The slanted opening of a robot's shoulder is closed by a stiff cast cap on only three screws. This gasket seals it.

- Opening's outer edge: an ellipse with half axes of 86 mm (x) and 121.6 mm (y), centred on the datum.
- The machined land inside that edge is 8 mm wide at the sides and 11 mm at the ends, with round bosses of 7.5 mm radius at the screws.
- M5 screws at (0, −106) and (±68, 34).
- The cap is drawn down to a gap of 1.2 mm.
- Water jets outside (IP65), warm air inside, and the cap comes off for service.
- Needed: 1,200 a year.

With three screws 136 and 156 mm apart, the gasket must ask little force, or the cap lifts between them. Soft silicone sheet of 20 Shore A does that and takes the warmth. A thickness of 1.5 mm in a gap of 1.2 mm gives a squeeze of one fifth.

The ring follows the outer edge and is 8 mm wide at the axes. That fills the land where it is narrowest, and a wider ring would only add force. The screws stand about 15 mm inside the edge, clear of the ring, so each gets an eye of 6.5 mm radius tied to it. The eye lies on the boss and leaves 3.75 mm of rubber round the 5.5 mm hole. The screws also hold the ring in place once the cap is on.

It is a flat outline in sheet, so a steel-rule die cuts it in one stroke.

The part in CadQuery (millimetres):

```python
"""Cap gasket."""

import math
import cadquery as cq

CLEAR = {3: 3.4, 4: 4.5, 5: 5.5, 6: 6.6, 8: 9, 12: 13.5}
GASKET_T = 1.5
GASKET_W = 8
GASKET_EYE = 6.5
BARREL_R = 86
CAP_STRETCH = math.sqrt(2)  # a round barrel cut at 45 degrees
CAP_SPOTS = [(0, -106), (68, 34), (-68, 34)]


def discs(spots, d):
    return cq.Workplane("XY").pushPoints(spots).circle(d / 2).extrude(GASKET_T)


def nearest_on_cap(x, y):
    """The place of the cap's outline nearest to a spot, by Newton's method."""
    a, b = BARREL_R, BARREL_R * CAP_STRETCH
    t = math.atan2(y / b, x / a)
    for _ in range(10):
        slope = (b**2 - a**2) * math.sin(t) * math.cos(t) + a * x * math.sin(t) - b * y * math.cos(t)
        bend = (b**2 - a**2) * math.cos(2 * t) + a * x * math.cos(t) + b * y * math.sin(t)
        t -= slope / bend
    return a * math.cos(t), b * math.sin(t)


def ears(spots, r):
    """Round bosses at the spots, each tied to the nearest place of the cap's outline."""
    bosses = cq.Workplane("XY")
    for x, y in spots:
        px, py = nearest_on_cap(x, y)
        length = math.hypot(px - x, py - y)
        angle = math.degrees(math.atan2(py - y, px - x))
        bosses = bosses.union(
            cq.Workplane("XY")
            .center((x + px) / 2, (y + py) / 2)
            .slot2D(length + 2 * r, 2 * r, angle)
            .extrude(GASKET_T)
        )
    return bosses


def cap_outline(by=0):
    return cq.Workplane("XY").ellipse(BARREL_R - by, BARREL_R * CAP_STRETCH - by).extrude(GASKET_T)


spots = CAP_SPOTS
screw = 5

# the opening leaves the ears standing
opening = cap_outline(GASKET_W).cut(ears(spots, GASKET_EYE))

result = cap_outline().cut(opening).cut(discs(spots, CLEAR[screw]))
```
